A sprung wheel arm on a small robot needs a seat for its coil spring; with two per robot, that is 2,000 a year. Take the spring's vertical axis as datum.

The arm's flat side face lies 16 mm from the axis, with two 5.5 mm clearance holes 24 mm apart on a level line, one each side of the axis. The spring's lower end sits 6 mm above that line. The spring is 22 mm outside, of 2.5 mm wire, and presses down on the seat. A fixed 10 mm stud runs down the axis through the seat. As the arm swings 2 degrees each way, the seat shifts up to 0.5 mm sideways and tilts with it.

Round the stud, inside the spring, hangs a stop sleeve of 16 mm outside diameter; the seat must strike it squarely. Underneath, a rubber ring 13 x 22 mm has to be centred and glued on, its top 6 mm below the line of the holes.

Spring and stop together give at most 290 N. The floor is dusty.

This is a small block with a hole, so I saw it from bright flat S235 bar and mill only the hole and pockets. It measures 36 x 30 x 16 mm.

The hole is 12.5 mm. That leaves 1.25 mm round the stud, against 0.5 mm of shift and 0.3 mm of tilt over half the height, and still gives the 16 mm stop sleeve a face to land on. A pocket of 23 mm, 2 mm deep, centres the spring above; the same pocket below locates the rubber ring.

Two blind M5 threads in the side face take screws through the arm. They sit at mid-height, 8 mm from the edge, so 290 N at 16 mm pulls each screw with 290 x 16 / 8 / 2 = 290 N, which is little for M5. The threads are 11 mm deep and pass either side of the hole. Zinc plating protects it.

The model, in CadQuery:

```python
"""Spring seat. About the spring's axis; +y meets the arm. One pocket centres the spring, the other the droop stop."""

import cadquery as cq

PITCH = {3: 0.5, 4: 0.7, 5: 0.8, 6: 1, 8: 1.25, 10: 1.5}  # ISO 261 coarse
BLIND_THREAD = (11, 14)  # tapped, drilled
ARM_Y = 188
SPRING_Y = 172
SEAT_L = 36
SEAT_W = 30
SEAT_H = 16
SEAT_HOLE = 12.5
SEAT_SCREWS = 24
SEAT_POCKET = (23, 2)

BOTH = (1, -1)

face = ARM_Y - SPRING_Y
screws = [(s * SEAT_SCREWS / 2, 0) for s in BOTH]

seat = (
    cq.Workplane("XY")
    .box(SEAT_L, SEAT_W, SEAT_H)
    .translate((0, face - SEAT_W / 2, 0))
    .faces(">Z")
    .workplane(origin=(0, 0, 0))
    .cboreHole(SEAT_HOLE, *SEAT_POCKET)
    .faces("<Z")
    .workplane(origin=(0, 0, 0))
    .hole(*SEAT_POCKET)
)
seat = (
    seat.copyWorkplane(cq.Workplane("XZ", origin=(0, face, 0)))
    .pushPoints(screws)
    .circle(5 / 2)
    .cutBlind(BLIND_THREAD[0])
    .pushPoints(screws)
    .circle((5 - PITCH[5]) / 2)
    .cutBlind(BLIND_THREAD[1])
)

result = seat
```
